The conveyor's drive hangs between two side plates; this is the one away from the gearmotor. Datum: bed top at the section's lower end, y uphill, z up. The section is 1,524 long.

- Drive pulley, 231 in diameter, at (225, -230). Its bearing carrier takes M12 on a 220 square. The pulley must come out sideways. Load here: 7 kN.
- Take-up shaft, 35, travels from y 450 to 933 at z -160, in guides held by M8 at y 439, 709 and 979, 69 above and below.
- Snub shafts, M12, at (1310, -110) and (1130, -300); the second must shift 12 to steer the belt.
- Deck and wall: M10 at z -28, y 102, 762 and 1,422.
- Next beds: M10 56 and 105 beyond each end, z -28 and -70.
- Supports: M10 from below, 29.5 inboard of the plate's inner face, at y 124, 276, 1,174 and 1,326; cross ties likewise at y 59 and 1,400.
- Take-up anchor: a lug 15 thick and 70 high, welded on the outside at y 1,068 to 1,083, z -160.
- Guards: M6 at y 459 and 959, z -57 and -263; at y 65 and 1,400, z -180 and -360; and at (55, -128).
- Slings: 22 holes at (-160, -45) and (1,670, -52).
- A cord switch (M4 at y 1,170 and 1,250, z -70) and its cables go on the outside.

300 a year.

Everything in the drive is located by this plate, so all its holes are cut in one laser set-up, in 6 mm S235. Only one fold, the M6 threads and the weld of the take-up's anchor lug follow.

A 240 hole lets the 231 pulley out sideways. It ends 350 below the bed, and the plate goes on to 410, which leaves 60 under it. The take-up has a slot 44 high and 633 long, for the shaft and the tips of its bearing's screws. Between hole and slot 44 of metal remains.

The lower snub's hole is a slot with 12 of travel, slanted 30 degrees. The bottom edge folds inward to carry supports and cross ties.

Above, the plate runs on as tongues, 190 past the lower end and 240 past the upper. They overlap the next beds and take their bolts, so the upper joint needs no separate plates. Guard screws are tapped M6 straight into the plate. Small paired holes hold cable ties.

The part in CadQuery (millimetres):

```python
"""Far drive plate."""

import cadquery as cq

M6 = 6
M12 = 12
CLEAR = {4: 4.5, 5: 5.5, 6: 6.6, 8: 9, 10: 11, 12: 13.5, 16: 17.5}
OVAL_BOLTS = 130
DRIVE_L = 1524
DRIVE_S = 305
BED_X = 470
ROWS = (-28, -70)  # bolt rows in the bed's side
SPLICE_BOLTS = (56, 105)  # from a bed's end
SEAT_X, SEAT_Y = 443, 76  # a support's bolts in the bottom flange
WALL_T = 2.5
WALL_X = BED_X + WALL_T
SPLICE_Z = (-86, -12)
SHAFT_SLOT = 44
TRACKING = 12  # travel of the lower snub's shaft in its slot
FLANGE_X = 420
PLATE_T, PLATE_R, PLATE_TOP = 6, 8, -5
PLATE_X = WALL_X + PLATE_T
DRIVE_D, DRIVE_ENDS, DRIVE_TONGUES = 410, (40, 1425), (-190, DRIVE_L + 240)
TONGUE_TAPER, TONGUE_TIP = 110, 8
DRIVE_BOLTS = [(y, ROWS[0]) for y in (102, 762, 1422)]
DRIVE_PULLEY, DRIVE_SNUBS = (225, -230), ((1310, -110), (1130, -300))
DRIVE_SNUB_SLANT = 30  # the lower snub steers the belt onto the drum, in slots that lie square to its load
BEARING_PLATE = 270
BEARING_PLATE_BOLTS = 220
DRUM_HOLE = 240
DRIVE_SEATS, DRIVE_TIES = (200, 1250), (59, 1400)
DRIVE_GUARD_Y = (80, 1385)
DRIVE_GUARD_SCREWS = (-180, -360)
DRIVE_SLING_HOLES = ((-160, -45), (DRIVE_L + 146, -52))  # in the tongues
TAKE_UP, TAKE_UP_TRAVEL = (750, -160), 483
CARRIAGE_Y = (-90, 135)
TAKE_UP_MIN = DRIVE_PULLEY[0] + BEARING_PLATE / 2 - CARRIAGE_Y[0]
GUIDE_Y = 709
GUIDE_BOLT_Z = 69
GUIDE_BOLTS = (-270, 0, 270)
TAKE_UP_GUARD_SCREWS = (500, 206)
GUARD_HOLE = 15
PIVOT_GUARD_SCREWS = ((24, -128), (360, -128))
SLING_D = 22
CORD_SWITCH_Y = 1210
CORD_SWITCH_SCREWS = 80
CORD_GLANDS = (-30, 0, 30)
CORD_BRIDGE_Z = -230
BRIDGE_W = 10  # between the two holes of a cable tie
HEAD_LINK_BRIDGES = [(y, -195) for y in (1310, 1380)]
DRIVE_BRIDGES = [(y, -380) for y in (80, 390, 700, 1010)]


def side(x):
    """The upright plane along the belt at x; its sketches are in y and z."""
    return cq.Workplane("YZ", origin=(x, 0, 0))


def pairs(places):
    return [(y, z) for y in places for z in ROWS]


def grid(centre, du, dv):
    return [(centre[0] + u, centre[1] + v) for u in sorted({-du / 2, du / 2}) for v in sorted({-dv / 2, dv / 2})]


def heavy_flange(y0, y1, z):
    """The bottom flange of a 6 mm side plate."""
    bend = PLATE_T + PLATE_R
    return (
        cq.Workplane("XZ", origin=(0, y0, 0))
        .moveTo(FLANGE_X, z)
        .lineTo(PLATE_X - bend, z)
        .tangentArcPoint((PLATE_X, z + bend), relative=False)
        .lineTo(PLATE_X, z + 30)
        .lineTo(WALL_X, z + 30)
        .lineTo(WALL_X, z + bend)
        .tangentArcPoint((WALL_X - PLATE_R, z + PLATE_T), relative=False)
        .lineTo(FLANGE_X, z + PLATE_T)
        .close()
        .extrude(y0 - y1)
    )


DRIVE_SPLICE_BOLTS = pairs(DRIVE_L + d for d in SPLICE_BOLTS)
GUIDE_HOLES = [(GUIDE_Y + y, TAKE_UP[1] + z) for y in GUIDE_BOLTS for z in (-GUIDE_BOLT_Z, GUIDE_BOLT_Z)]
TAKE_UP_GUARD_HOLES = grid((GUIDE_Y, TAKE_UP[1]), *TAKE_UP_GUARD_SCREWS)
DRIVE_GUARD_HOLES = [(y, z) for y in (DRIVE_GUARD_Y[0] - GUARD_HOLE, DRIVE_GUARD_Y[1] + GUARD_HOLE) for z in DRIVE_GUARD_SCREWS]

# a right-hand plate
(y0, y1), (toe, tip), low, foot = DRIVE_ENDS, DRIVE_TONGUES, SPLICE_Z[0], PLATE_T + PLATE_R - DRIVE_D
top = [(toe, PLATE_TOP), (tip - TONGUE_TAPER, PLATE_TOP), (tip, low + TONGUE_TIP)]
plate = (
    side(WALL_X)
    .polyline([*top, (tip, low), (y1, low), (y1, foot), (y0, foot), (y0, low), (toe, low)])
    .close()
    .extrude(PLATE_T)
    .union(heavy_flange(y0, y1, -DRIVE_D))
)

bridges = [p for place in (*DRIVE_BRIDGES, *HEAD_LINK_BRIDGES) for p in grid(place, 0, BRIDGE_W)]
upright = [p for y in CORD_GLANDS[:2] for p in grid((CORD_SWITCH_Y + y, CORD_BRIDGE_Z), BRIDGE_W, 0)]
cord_switch = grid((CORD_SWITCH_Y, ROWS[1]), CORD_SWITCH_SCREWS, 0)

for points, d in (
    ([DRIVE_PULLEY], DRUM_HOLE),
    ([*grid(DRIVE_PULLEY, BEARING_PLATE_BOLTS, BEARING_PLATE_BOLTS), DRIVE_SNUBS[0]], CLEAR[12]),
    ([*DRIVE_BOLTS, *DRIVE_SPLICE_BOLTS, *pairs(-d for d in SPLICE_BOLTS)], CLEAR[10]),
    (GUIDE_HOLES, CLEAR[8]),
    ([*TAKE_UP_GUARD_HOLES, *DRIVE_GUARD_HOLES, (PIVOT_GUARD_SCREWS[1][0] - DRIVE_S, PIVOT_GUARD_SCREWS[1][1])], M6),
    (DRIVE_SLING_HOLES, SLING_D),
    ([*bridges, *upright, *cord_switch], CLEAR[4]),
):
    plate = plate.cut(side(WALL_X).pushPoints(points).circle(d / 2).extrude(PLATE_T))

shaft_travel = TAKE_UP_TRAVEL + OVAL_BOLTS - 2 * M12  # for the shaft and the tips of its bearing's screws
plate = plate.cut(
    side(WALL_X)
    .center(TAKE_UP_MIN + TAKE_UP_TRAVEL / 2, TAKE_UP[1])
    .slot2D(shaft_travel + SHAFT_SLOT, SHAFT_SLOT)
    .extrude(PLATE_T)
)
plate = plate.cut(
    side(WALL_X)
    .center(*DRIVE_SNUBS[1])
    .slot2D(TRACKING + CLEAR[12], CLEAR[12], DRIVE_SNUB_SLANT)
    .extrude(PLATE_T)
)

seat_holes = [(SEAT_X, y) for y in (*[p + d for p in DRIVE_SEATS for d in (-SEAT_Y, SEAT_Y)], *DRIVE_TIES)]
plate = plate.cut(
    cq.Workplane("XY", origin=(0, 0, -DRIVE_D)).pushPoints(seat_holes).circle(CLEAR[10] / 2).extrude(PLATE_T)
)

result = plate.mirror("YZ")
```
